An operator loads parts a metre or so from live spot welding, and looks toward it through a framed screen. I need the pane for the middle of that screen, 20 a year. It lies flat on the frame's rear face, which is 869 mm wide and 945 mm high and made of 40 mm rails at top and bottom; two uprights, set 5 mm back from that face, stand 814 mm apart between them. Tapping screws of 4.8 mm go into the rails at 723.6 mm across and 905 mm high, centred. The pane must stop spatter, cut the glare, let him see what the machine is doing, and survive a knock. Reckon with 20 °C of warming.

Glass would break at a knock and chip under spatter, so I use green welding-screen polycarbonate, 3 mm thick. It is routed from sheet; a straight outline and four holes need no tool of their own.

The pane measures 855.6 × 925 mm. It laps 30 mm on to the top and bottom rails and about 21 mm past the inner faces of the uprights, so little light comes round it, and it stays inside the frame's outline.

Polycarbonate grows more than steel, by some 0.05 mm per metre and degree. The screws stand furthest apart from corner to corner, 1159 mm; over that and 20 °C it is 1.16 mm, or 0.58 mm at each end. Holes of 6 mm for the 4.8 mm screws would give 0.6 mm each way and leave only 0.02 mm for errors in the welded frame. That is too little, so the holes are 7 mm, which gives 1.1 mm each way and leaves 0.52 mm. A 15 mm washer goes under each screw's head, which alone would hardly cover the hole. The holes lie 10 mm from the edge, so the screws must not be driven hard.

The part in CadQuery (millimetres):

```python
"""Middle pane."""

import math
import cadquery as cq

FENCE_HIGH = 2050
TUBE = 40
WINDOW = 1260
SCREEN_Z = 1105
WING = 540
WING_ANGLE = 65
PANE = 3
WING_X = WING * math.cos(math.radians(WING_ANGLE))
SCREEN_WIDE = round(WINDOW + TUBE - 2 * WING_X, 1)
PANE_MARGIN = 10
PANE_INSET = 60

PANE_HIGH = FENCE_HIGH - SCREEN_Z - 2 * PANE_MARGIN
gap, hole = -6, 7  # the middle pane grows more, and has washers under its screws' heads

result = (
    cq.Workplane("XY")
    .rect(SCREEN_WIDE - 2 * gap, PANE_HIGH)
    .rarray(SCREEN_WIDE - 2 * PANE_INSET, FENCE_HIGH - SCREEN_Z - TUBE, 2, 2)
    .circle(hole / 2)
    .extrude(PANE)
)
```
